Each drive wheel of a floor robot has a greased four-stage gearbox. This part is its first reduction after the motor.

Heights are from the gearbox floor.
- Turns on a fixed steel pin of 2 mm. The pin stands in a boss 3.8 across and 2.0 high.
- Driven by an acetal pinion at 12.0 mm: 12 teeth, module 0.6, 20°, profile shift +0.25, height 0.3 to 4.0.
- Drives a nylon wheel at 13.8 mm: 34 teeth, shift −0.25, already thinned for backlash, height 4.9 to 8.6. That wheel's own pinion, 8.7 across, fills 0.3 to 4.9.
- The lid is at 8.9.
- Reduction from the motor: 2.33 to 1, with 0.1 mm of backlash.
- Runs at 2,800 rpm. The worst torque passed on is 12 mN m.
- 120,000 a year.

A reduction of 2.33 from 12 teeth asks for 28, and 0.6 × (12 + 28) / 2 gives the 12.0 mm spacing. Wheel and pinion are one moulding, so no joint carries torque.

The output pinion has 12 teeth with a shift of +0.25, which thickens their roots and matches the −0.25 of the wheel it drives. It carries 12 / 3.6 = 3.3 N, about 5 MPa at the root, which is easy for acetal. Acetal also pairs well with the nylon wheel. At the motor it runs on its own kind, but there the force is only 1.4 N and there is grease.

The input wheel is 3.7 wide and its teeth are thinned for the backlash. At 17.7 across it passes the next pinion by 0.6. The bore is 2.15, sunk to 4.1 for 1.9 mm at the wheel's end, so the gear sits over the pin's boss. Shallow rings in both faces thin the web to 1.7. The teeth have no draft, so they bear across their full width.

The part in CadQuery (millimetres):

```python
"""First cluster. Its origin is on the pin's axis at the wheel's lower face, 0.3 above the gearbox floor; z points to the lid."""

from math import acos, cos, degrees, pi, radians, sin, tan
import cadquery as cq

WALL = 2
LEAD_IN = 0.4
MODULE, PRESSURE_ANGLE, SHIFT, BACKLASH = 0.6, 20, 0.25, 0.1
PINION = 12
FIRST = 28
FACE, STACK = 3.7, 8.3
GEAR_Z = WALL + 0.3
PIN_D = 2
PIN_BOSS = 3.8
PIN_BOSS_TOP = 4


def polar(r, angle):
    return r * cos(radians(angle)), r * sin(radians(angle))


def turned(points):
    """A solid of revolution about Z from (radius, z) points."""
    return cq.Workplane("XZ").polyline(points).close().revolve(360, (0, 0, 0), (0, 1, 0))


def tip_r(teeth):
    return MODULE * (teeth / 2 + 1 + (SHIFT if teeth == PINION else -SHIFT))


def gear_outline(teeth, z=0):
    """Involute teeth, one of them on +X; pinions are shifted out and wheels in."""
    shift, play = (SHIFT, 0) if teeth == PINION else (-SHIFT, BACKLASH)
    pressure, tip = radians(PRESSURE_ANGLE), tip_r(teeth)
    base, root = MODULE * teeth / 2 * cos(pressure), tip - 2.25 * MODULE

    def half_tooth(r):
        roll = acos(min(base / r, 1))
        return degrees((pi / 2 + 2 * shift * tan(pressure) - play / MODULE) / teeth + tan(pressure) - pressure - tan(roll) + roll)

    foot = base if teeth == PINION else root
    middle = (foot + 2 * tip) / 3 - 0.1
    outline = cq.Workplane("XY", origin=(0, 0, z))
    for k in range(teeth):
        at = 360 * k / teeth
        start = polar(root, at - half_tooth(root))
        outline = outline.lineTo(*start) if k else outline.moveTo(*start)
        if foot > root:
            outline = outline.lineTo(*polar(foot, at - half_tooth(foot)))
        outline = (
            outline
            .threePointArc(polar(middle, at - half_tooth(middle)), polar(tip, at - half_tooth(tip)))
            .lineTo(*polar(tip, at + half_tooth(tip)))
            .threePointArc(polar(middle, at + half_tooth(middle)), polar(foot, at + half_tooth(foot)))
        )
        if foot > root:
            outline = outline.lineTo(*polar(root, at + half_tooth(root)))
    return outline.close()


def gear_wheel(teeth, hub_d):
    """A toothed wheel with its web thinned from both faces."""
    wheel = gear_outline(teeth).extrude(FACE)
    rim = 2 * tip_r(teeth) - 6
    slope = tan(radians(3))
    for z0, z1 in ((0, 1), (FACE, FACE - 1)):
        wheel = wheel.cut(turned([
            (hub_d / 2, z0),
            (rim / 2, z0),
            (rim / 2 - slope, z1),
            (hub_d / 2 + slope, z1),
        ]))
    return wheel


def pin_bore():
    """A gear's running bore; at the end toward the case it is sunk for the pin's boss."""
    floor = PIN_BOSS_TOP + 0.2 - GEAR_Z
    bore_r, boss_r = (PIN_D + 0.15) / 2, (PIN_BOSS + 0.3) / 2
    return turned([
        (0, 0),
        (boss_r, 0),
        (boss_r, floor),
        (bore_r + LEAD_IN, floor),
        (bore_r, floor + LEAD_IN),
        (bore_r, STACK),
        (0, STACK),
    ])


result = (
    gear_wheel(FIRST, 2 * tip_r(PINION) + 0.6)
    .union(gear_outline(PINION, FACE).extrude(STACK - FACE))
    .cut(pin_bore())
)
```
